- Covers the cables on the right side of a robot's cast shoulder; IP54, coolant mist, knocks from hands.
- Datum: base axis and bench top; x left, y rearward, z up (mm).
- It closes a milled face at x = -64, above a ledge at z = 195.
- It carries on the casting's skin. Half width / front / rear: z 198: 90 / -87 / 87; z 215: 90 / -61 / 64; z 238: 91 / -54 / 58; z 288: 100 / -74 / 51; z 330: 100 / -88.5 / 48.5. Above that the skin is rounded about the joint axis at y = -20, z = 330.
- M3 threads, 7 deep, at (y, z): (-82, 327), (42, 327), (-46, 257), (47, 257), (-52, 203), (52, 203).
- A flange 110 across on the joint axis stands 4 off the face; cables reach 30 off it.
- Seal: 1.5 foam, to be squeezed to 1.
- 200 a year.

A doubly curved shell at 200 a year doesn't pay for a mould, so I print it in PA12 powder and paint it to match the casting.

It follows the given skin with a 2.5 mm wall. At the joint the skin stands 36 mm off the face, so 33.5 mm is free inside and the cables keep 3.5 mm. The lower edge stops at z = 196, 1 mm above the ledge.

The seam stands 1 mm off the casting to hold the foam. Round each screw a solid land goes down to the metal. It takes the screw's force and sets the squeeze, so tightening harder can't crush the foam or bow the shell.

The heads sit in pockets about 6.6 mm wide at the heads, with 1.8 mm walls. The upper four sit 7 mm off the face, where an M3 x 12 screw has 5 mm of thread. The screws lie close to the front and rear edges, so I open the pockets toward those edges, and a straight driver reaches them from the side.

The two lowest heads sit only 4 mm off the face, because the skin curves in at their height. At 7 mm it ends only about 0.8 mm outside the front screw's axis and 2 mm outside the rear one's, but a head needs 2.75 mm; the front one would lose over a third of its seat, and its hole would break out through the skin. At 4 mm the skin ends about 3.6 and 4.8 mm outside the axes, and both heads have their full seat. These two take M3 x 10 screws, with 6 mm of thread.

The part in build123d (millimetres):

```python
"""Shoulder cover."""

import math
from functools import cache
from itertools import accumulate
from build123d import *

J2_HEIGHT = 330
DRAFT = 1.5
COVER_WALL = 2.5
FOAM = 1
SLOPE = math.tan(math.radians(DRAFT))
ROUND = math.sqrt(2) - 1  # the fullness of a section that is a circle; 1 would be a rectangle
CLEAR = {2.5: 2.9, 3: 3.4, 4: 4.5, 5: 5.5, 6: 6.6, 8: 9}
POCKET = {2.5: 5.6, 3: 6.6}  # round a head in a cover


def level(z, way=1, y=0):
    """A face that looks up or down."""
    return Plane((0, y, z), (1, 0, 0), (0, 0, way))


def side(x, way, y=0, z=0):
    """A face that looks left or right; its x runs to the rear."""
    return Plane((x, y, z), (0, 1, 0), (way, 0, 0))


SHOULDER_ROWS = [(169, 90, -90, 90, ROUND), (193, 90, -90, 90, ROUND), (198, 90, -87, 87, 0.43), (202, 90, -78, 79, 0.49), (207, 90, -69, 71, 0.55),
                 (215, 90, -61, 64, 0.62), (226, 90, -56, 60, 0.67), (238, 91, -54, 58, 0.69), (254, 94, -54, 56, 0.71), (272, 99, -61, 53, 0.76),
                 (288, 100, -74, 51, 0.79), (305, 100, -83.5, 49.5, 0.8), (322, 100, -88, 48.5, 0.8), (J2_HEIGHT, 100, -88.5, 48.5, 0.8)]
SHOULDER_SEAM = 64
SHOULDER_LEDGE = 195
SHOULDER_COVER_SCREWS = [(-82, 327), (-46, 257), (-52, 203), (42, 327), (47, 257), (52, 203)]
SHOULDER_COVER_SEATS = [71, 71, 68, 71, 71, 68]  # the lowest two lie deeper, where the skin is wide enough for a head; they take M3 x 10, the others M3 x 12


def outline(corners, z=0, conic=False):
    """A closed wire through corners (u, v), or (u, v, radius) where they are rounded."""
    points, bends = [Vector(c[0], c[1], z) for c in corners], []
    for k, (p, corner) in enumerate(zip(points, corners)):
        a, b = (points[k - 1] - p).normalized(), (points[(k + 1) % len(points)] - p).normalized()
        half, r = math.radians(a.get_angle(b)) / 2, corner[2] if len(corner) > 2 else 0
        start, end = p + a * (r / math.tan(half)), p + b * (r / math.tan(half))
        if r and conic:
            bends.append((start, end, [Edge.make_bezier(start, p, end, weights=[1, math.sin(half), 1])]))
        else:
            bends.append((start, end, [Edge.make_tangent_arc(start, -a, end)] if r else []))
    edges = []
    for (_, end, arc), (start, _, _) in zip(bends, bends[1:] + bends[:1]):
        edges += arc + ([Edge.make_line(end, start)] if (start - end).length > 1e-6 else [])
    return Wire(edges)


def frame(u0, u1, v0, v1, r=0):
    """The corners of a rectangle."""
    return [(u0, v0, r), (u1, v0, r), (u1, v1, r), (u0, v1, r)]


def centred(size, r=0, at=(0, 0)):
    return frame(at[0] - size[0] / 2, at[0] + size[0] / 2, at[1] - size[1] / 2, at[1] + size[1] / 2, r)


def prism(plane, corners, height):
    return Solid.extrude(plane * Face(outline(corners)), plane.z_dir * height)


def drum(plane, d, height, at=(0, 0), end=None):
    """A cylinder that stands on the plane, or a cone to the diameter end."""
    foot = Plane(plane.from_local_coords(at), plane.x_dir, plane.z_dir)
    return Solid.make_cone(d / 2, end / 2, height, foot) if end else Solid.make_cylinder(d / 2, height, foot)


def eased(rows, step):
    """Rows at even steps, on curves that pass through the given ones and never overshoot them."""
    gaps = [math.hypot(b[0] - a[0], max(abs(v - u) for u, v in zip(a[1:4], b[1:4]))) for a, b in zip(rows, rows[1:])]
    rates = [[(v - u) / h for u, v in zip(a, b)] for a, b, h in zip(rows, rows[1:], gaps)]
    slopes = [rates[0], *([2 * p * q / (p + q) if p * q > 0 else 0 for p, q in zip(a, b)] for a, b in zip(rates, rates[1:])), rates[-1]]
    marks, count, out = [0, *accumulate(gaps)], round(sum(gaps) / step), []
    for i in range(count + 1):
        s = marks[-1] * i / count
        k = min(sum(m <= s for m in marks[1:]), len(gaps) - 1)
        t, h = (s - marks[k]) / gaps[k], gaps[k]
        out.append([(1 + 2 * t) * (1 - t) ** 2 * a + t * (1 - t) ** 2 * h * p + t * t * (3 - 2 * t) * b + t * t * (t - 1) * h * q
                    for a, b, p, q in zip(rows[k], rows[k + 1], slopes[k], slopes[k + 1])])
    return out


def inside(rows, wall):
    """The rows of the room that a wall leaves; where the skin slopes, they move in further."""
    out = []
    for k, row in enumerate(rows):
        a, b = rows[max(k - 1, 0)], rows[min(k + 1, len(rows) - 1)]
        deep = [wall * min(math.hypot(1, (b[i] - a[i]) / (b[0] - a[0])), 1.8) for i in (1, 2, 3)]
        out.append((row[0], row[1] - deep[0], row[2] + deep[1], row[3] - deep[2], *row[4:]))
    return out


def oval(z, half, low, high, full_low, full_high=None, mid=None):
    """A section of four conics, which lean away from the parting at x = 0."""
    mid, full_high = (low + high) / 2 if mid is None else mid, full_high or full_low
    edges = []
    for tip, full, hand, way in ((low, full_low, 1, 1), (high, full_high, 1, -1), (high, full_high, -1, 1), (low, full_low, -1, -1)):
        lean = math.copysign(half * SLOPE * min((full - ROUND) / 0.1, 1), mid - tip)
        points = [(0, tip, z), (hand * half, tip + lean, z), (hand * half, mid, z)]
        edges.append(Edge.make_bezier(*points[::way], weights=[1, full / (1 - full), 1]))
    return Wire(edges)


def round_end(section, way):
    """Closes a limb about its joint's axis: the rear half of its last section, turned through half a circle."""
    box = section.bounding_box()
    y, z = box.center().Y, box.center().Z
    rim = [e for e in Face(section).split(Plane.XZ.offset(-y), Keep.BOTTOM).edges() if e.center().Y > y + 0.01]
    ends = sorted((v for e in rim for v in e.vertices() if abs(v.Y - y) < 0.01), key=lambda v: v.X)
    return Solid.revolve(Face(Wire([*rim, Edge.make_line(ends[0], ends[-1])])), 180, Axis((0, y, z), (way, 0, 0)))


def limb(sections, start=False, end=False):
    ends = [round_end(section, way) for section, way, wanted in ((sections[0], -1, start), (sections[-1], 1, end)) if wanted]
    return Solid.make_loft(sections).fuse(*ends) if ends else Solid.make_loft(sections)


def beyond(plane, reach=500):
    """All that lies in front of a face."""
    return prism(plane, centred((2 * reach, 2 * reach)), reach)


def notches(plane, at, w, toward, flare=0):
    """Screw pockets of width w in a cover, from the plane outward; each opens toward an angle, in degrees, or not at all."""
    out = []
    for (u, v), aim in zip(at, toward):
        if aim is None:
            out.append(drum(plane, w, 45, (u, v)))
        else:
            shape = [(-w / 2, -w / 2 + flare / 4, w / 2 - 1), (14, -w / 2 - flare, 0), (14, w / 2 + flare, 0), (-w / 2, w / 2 - flare / 4, w / 2 - 1)]
            out.append(prism(Plane(plane.location * Pos(u, v) * Rot(0, 0, aim)), shape, 45))
    return out


def pocket_walls(plane, at, pocket, toward, wall=1.8, flare=0):
    """What stands round those pockets inside the cover, down to its seam."""
    w = pocket + 2 * wall
    shape = [(-w / 2, -w / 2 + flare / 4, w / 2 - 1.5), (16, -w / 2 - flare), (16, w / 2 + flare), (-w / 2, w / 2 - flare / 4, w / 2 - 1.5)]
    return [prism(Plane(plane.offset(-2).location * Pos(p) * Rot(0, 0, 180 if aim is None else aim)), shape, 50) for p, aim in zip(at, toward)]


def upright(plane, points):
    """Places (rearward, up) in the coordinates of a side face."""
    return [(u, v * plane.z_dir.X, *rest) for u, v, *rest in points]


@cache
def shoulder_skin(wall=0):
    rows = eased(SHOULDER_ROWS, 4)
    return limb([oval(*row) for row in (inside(rows, wall) if wall else rows)], end=True)


SHOULDER_RIGHT_FACE = side(-SHOULDER_SEAM, -1)


def lands(face, screws, size, toward, behind=None):
    """What stays of a cover round its screws, down to the casting: it takes their force, and sets the gasket's squeeze. The gasket passes inside."""
    half = CLEAR[size] / 2 + 1.2
    shape = lambda b: [(-b, -half, 0.8 * b), (16, -half), (16, half), (-b, half, 0.8 * b)]
    return [prism(Plane(face.offset(-2).location * Pos(p) * Rot(0, 0, 180 if aim is None else aim)), shape(b), 4)
            for p, aim, b in zip(screws, toward, behind or [half] * len(screws))]


def foam_room(face):
    return prism(face.offset(-1), centred((900, 900)), 1 + FOAM)


def cover(outer, room, face, screws, seats, size, toward, flare=0, gap=None, behind=None, widths=None):
    """A shell on a casting's face, with a screw pocket at each place. seats: how far the heads stand off the face; gap: the gasket's room."""
    widths = widths or [POCKET[size]] * len(screws)
    walls = [pocket_walls(face, [p], w, [aim], flare=flare)[0] for p, w, aim in zip(screws, widths, toward)]
    pockets = [notches(face.offset(seat), [p], w, [aim], flare)[0] for p, w, seat, aim in zip(screws, widths, seats, toward)]
    holes = [drum(face.offset(-1), CLEAR[size], 30, p) for p in screws]
    with BuildPart() as shell:
        add(outer)
        add(room.cut(*walls), mode=Mode.SUBTRACT, clean=False)
        add((gap or foam_room(face)).cut(*lands(face, screws, size, toward, behind)), mode=Mode.SUBTRACT, clean=False)
        add(pockets, mode=Mode.SUBTRACT, clean=False)
        add(holes, mode=Mode.SUBTRACT, clean=False)
    return shell.part


@cache
def make_shoulder_cover():
    face = SHOULDER_RIGHT_FACE
    outer = shoulder_skin() & beyond(face) & beyond(level(SHOULDER_LEDGE + 1))
    room = shoulder_skin(COVER_WALL) & beyond(face.offset(-1)) & beyond(level(SHOULDER_LEDGE + 1 + COVER_WALL))
    screws = upright(face, SHOULDER_COVER_SCREWS)
    return cover(outer, room, face, screws, [x - SHOULDER_SEAM for x in SHOULDER_COVER_SEATS], 3, [180 if y < 0 else 0 for y, _ in screws], 2.5)


result = make_shoulder_cover()
```
